At 2,400 a year, four to a hand, this piece cushions the palm side of a robotic finger's first segment, where a bucket's handle may press with 12 N. From the knuckle axis, z runs along the finger and y to its back. The aluminium segment's palm side lies at y −4.5, with an open channel 8.7 mm wide in it. Its flanks, 15.4 mm apart at the root, are recessed to 13 mm between z 5.5 and 26.5, from the palm side up to y 1.2, with 3 mm corners. With the finger closed, the knuckle block fills the palm side up to z 7.8, the palm's edge comes to about y −8.5, and the next segment's rubber lies on a line from y −5.3, z 26.3 to y −10, z 24.4.

A U-shaped pad bridges the channel and grips both flanks, so the bond has three faces and the handle cannot peel it off sideways. It is NBR pressed over a plain square core, which a 13 mm wide seat allows.

From y −2.2 up, the flanks fill the recesses with 0.1 mm to spare at the edges. There they are 1.2 mm thick at the root and about 0.9 mm toward the tip, level with the metal beside them. Nearer the palm side their ends slope in to meet the shorter palm wall, at about z 10 and z 24.7, and leave the corners of the recesses bare. The palm wall swells to 2.6 mm near z 14. Its surface there is at y −7.1, which still clears the palm's edge in a closed fist.

The pad is thinnest where the flanks turn into the palm wall, because its outside is rounded there but the metal's corner is square. The fullness of 6 in all three rows of `ROOT_PAD` leaves about 1.0 mm of rubber over that corner near z 14 and 0.7 mm near z 24.7. A rounder outside, with a fullness of 4, would leave about 0.6 mm and only 0.3 mm. That could tear as the pad is stripped from its core, or on the metal's edge under a handle. The fuller corner moves neither the flanks' widest line nor the crest of the palm wall.

The palm wall is shorter than the flanks. It begins at about z 10, and its far end slopes back from about z 24.7 to 23.8. If it ran the full length of the recess, the knuckle block would hit one end and the folded next segment the other.

The model, in CadQuery:

```python
"""Finger root pad."""

import math

import cadquery as cq

FIRST_L = 32
FIRST_PALM = -4.5
ROOT_SEAT = [(-9, 5.5, 0), (1.2, 5.5, 3), (1.2, 26.5, 3), (-9, 26.5, 0)]
ROOT_SEAT_W = 13
ROOT_PAD = [(4, -7.7, 7.7, -6.2, 9, 6, 1.6), (14, -7.7, 7.7, -7.1, 9, 6, 1.6), (28, -7.4, 7.4, -6.4, 9, 6, 1.6)]  # full enough to cover the metal's square corners


def section(z, x0, x1, y0, _, n, mid):
    """The outline across Z at z: x0 to x1 wide at height mid, and down to y0.

    n is the fullness: 2 an ellipse, 6 nearly square.
    """
    x, half, high = (x0 + x1) / 2, (x1 - x0) / 2, y0 - mid
    fine = []
    for k in range(401):
        t = k * math.pi / 400
        rise = abs(math.sin(t)) ** (2 / n) if 0 < k < 400 else 0
        across = math.copysign(abs(math.cos(t)) ** (2 / n), math.cos(t))
        fine.append(cq.Vector(x + half * across, mid + high * rise, z))
    run = [0]
    for a, b in zip(fine, fine[1:]):
        run.append(run[-1] + (b - a).Length)
    points = [fine[0]]
    for k in range(1, 12):
        s = run[-1] * k / 12
        i = sum(length <= s for length in run) - 1
        points.append(fine[i] + (fine[i + 1] - fine[i]) * ((s - run[i]) / (run[i + 1] - run[i])))
    points.append(fine[-1])
    speed = run[-1] / 12
    ways = [cq.Vector(0, -speed, 0), cq.Vector(0, speed, 0)]
    curve = cq.Edge.makeSpline(points, tangents=ways, parameters=list(range(13)), scale=False)
    return cq.Wire.assembleEdges([curve, cq.Edge.makeLine(points[-1], points[0])])


def even(rows, count):
    """Rows at even steps, on curves that pass through the given ones and never overshoot them."""
    steps = [math.hypot(b[0] - a[0], max(abs(v - u) for u, v in zip(a[1:5], b[1:5]))) for a, b in zip(rows, rows[1:])]
    rates = [[(v - u) / h for u, v in zip(a, b)] for a, b, h in zip(rows, rows[1:], steps)]
    slopes = [rates[0], *([2 * p * q / (p + q) if p * q > 0 else 0 for p, q in zip(a, b)] for a, b in zip(rates, rates[1:])), rates[-1]]
    out = []
    for i in range(count):
        s, k = i * sum(steps) / (count - 1), 0
        while k < len(steps) - 1 and s > steps[k]:
            s, k = s - steps[k], k + 1
        t, h = s / steps[k], steps[k]
        ends = zip(rows[k], rows[k + 1], slopes[k], slopes[k + 1])
        out.append([(1 + 2 * t) * (1 - t) ** 2 * a + t * (1 - t) ** 2 * h * p + t * t * (3 - 2 * t) * b + t * t * (t - 1) * h * q for a, b, p, q in ends])
    return out


def skin(rows, count):
    """A smooth solid through rows, below the widest line."""
    return cq.Workplane(obj=cq.Solid.makeLoft([section(*r) for r in even(rows, count)]))


def root_pad_outside():
    (_, start, _), (edge, _, r), (_, end, _), _ = ROOT_SEAT
    bend = FIRST_PALM + 0.6
    side_view = (
        cq.Workplane("YZ")
        .workplane(offset=-10)
        .polyline([
            (-8, start + 5.6), (bend, start + 4.4), (-2.2, start + 0.1), (edge - 0.1, start + 0.1),
            (edge - 0.1, end - 0.1), (-2.2, end - 0.1), (bend, end - 1.6), (-8, end - 3.2),
        ])
        .close()
        .extrude(20)
        .edges("|X").edges(">Y").fillet(r)
        .edges(cq.selectors.BoxSelector((-1, bend - 0.1, start), (1, bend + 0.1, end))).fillet(2)
    )
    return skin(ROOT_PAD, count=7).intersect(side_view)


def root_pad_room():
    return (
        cq.Workplane("XY")
        .box(ROOT_SEAT_W, 5 - FIRST_PALM, FIRST_L, centered=(True, False, False))
        .translate((0, FIRST_PALM, 0))
    )


result = root_pad_outside().cut(root_pad_room())
```
